- The surface that a conveyor belt slides on, carrying cartons up to 25 kg (400 x 270 mm).
- Datum: the drive roller's axis. Both rollers are 108 mm across and 440 mm long; the belt's underside runs level with their tops, 54 mm above the axis.
- The tail roller's axis is 1,650 mm away and can move 30 mm closer.
- Side walls: inner faces 452 mm apart, upper edges level with the belt's underside. A cross stay at mid-length reaches to 47 mm below that level.
- The drive roller's shaft is 22 mm thick.
- The belt runs toward the drive roller. Fingers must not get into the nip there (EN 619).
- Wiped down every shift. Two a year.

The nip at the drive roller shapes this piece. I let the sheet run on over the roller until it ends 25 mm from the axis. There its lower edge is about 3 mm off the roller's surface, so the bed itself guards the nip. At the other end it stops 4 mm short of the tail roller in its innermost position. That makes 1,537 mm.

Both long edges are bent down 40 mm. The flanges lie against the side walls for welding. They pass the roller's ends with 3 mm each side, end 14 mm short of its shaft and stay 7 mm above the stay.

The sheet is 3 mm stainless, for the wiping. A 25 kg carton on a 270 mm strip, taken as simply supported, sags 2.5 mm; the welded flanges will reduce that. At 2 mm thickness the same sum gives over 8 mm, and the belt would run in a trough. Laser and press brake make it without tooling.

CAD program (CadQuery, mm):

```python
"""Conveyor bed, drawn upside down: the belt slides on z = 0, toward -x. The drive roller's axis is at x = -825, z = 54."""

import cadquery as cq

SHEET = 3
SECTIONS = {"left": (-3115, 2200), "centre": (-905, 1770), "right": (875, 1770)}
CONVEYOR_W = 460
SIDE_T = 4
ROLLER_D = 108
ROLLER_END = 60
TAKE_UP = (-30, 10)  # a new belt is spliced with the tail roller right in; it stands here as run in
BED_NOSE = 25  # from the drive roller's axis: the bed's end stands 3 off the roller and guards its nip (EN 619)
BEND = 1.5


def folded(x, y, t, high):
    """Sheet on z = 0 with flanges bent up at its front and back edge."""
    (x0, x1), (y0, y1) = x, y
    outside, inside = (
        cq.Workplane("XY", origin=(x0, y0 + inset, inset))
        .box(x1 - x0, y1 - y0 - 2 * inset, high - inset, centered=False)
        .edges("|X and <Z")
        .fillet((BEND + 1) * t - inset)
        for inset in (0, t)
    )
    return outside.cut(inside)


SHORT = SECTIONS["centre"][1]
length = SHORT

half, width = length / 2 - ROLLER_END - ROLLER_D / 2 + TAKE_UP[0] - 4, CONVEYOR_W / 2 - SIDE_T

result = folded((ROLLER_END + BED_NOSE - length / 2, half), (-width, width), SHEET, 40)
```
